A coil spring has to squeeze two copper switch blades onto a fixed contact between them, and this part ties the spring to the far blade. Counted from the spring's outer end, the stack is 6.8 mm of compressed spring, a 2 mm blade, a 3.7 mm space and another 2 mm blade. The spring has a 3.4 mm bore, is 5.2 mm across and pushes with 45 N; the blades have 2.7 mm holes and must stay free to move along the part by a few tenths of a millimetre. There is 2.1 mm of room beyond the spring and 4.6 mm beyond the far blade. It must stay tight through 2,000 snap operations. 180,000 are needed a year.

The force is small: 45 N on a 2.5 mm stem is 45 / 4.9 = 9 MPa. What matters is that nothing works loose under repeated snaps, so the pin has no thread. It is a rivet, headed in one blow from soft C10C wire, which also spreads at the tail without cracking. Zinc plating protects it from rust.

The 2.5 mm stem has 0.2 mm of play in the blades' holes, so the near blade can slide along it. The head is 5.4 mm across, enough to cover the 5.2 mm spring, and 1 mm thick, which leaves 1.1 mm free beyond it.

Between head and tail the grip is 6.8 + 2 + 3.7 + 2 = 14.5 mm. That length sets the spring's compression, and so the contact force. The tail is riveted over the far blade to 4 mm across and 1 mm thick, and overlaps its hole by 0.65 mm all round.

CAD program (FreeCAD, mm):

```python
"""Contact pin. Passes through the contact spring and both blades, which it draws together."""

import FreeCAD as App
import Part
from FreeCAD import Vector

BAR_T = 2.5
BLADE_T = 2
LAND_H = 0.6
BLADE_Z = BAR_T / 2 + LAND_H
COIL_L = 6.8
STEM_D, STEM_HEAD, STEM_TAIL = 2.5, (5.4, 1), (4, 1)  # stem diameter; diameter and thickness of head and tail
STEM_GRIP = COIL_L + 2 * (BLADE_Z + BLADE_T)
STEM_L = STEM_GRIP + STEM_TAIL[1] * (STEM_TAIL[0] / STEM_D) ** 2

riveted = True

length = STEM_GRIP if riveted else STEM_L
head = Part.makeCylinder(STEM_HEAD[0] / 2, STEM_HEAD[1])
stem = Part.makeCylinder(STEM_D / 2, length, Vector(0, 0, -length))
pin = head.fuse(stem)
if riveted:
    tail = Part.makeCylinder(STEM_TAIL[0] / 2, STEM_TAIL[1], Vector(0, 0, -STEM_GRIP - STEM_TAIL[1]))
    pin = pin.fuse(tail)

result = pin.removeSplitter()
Part.show(result)
```
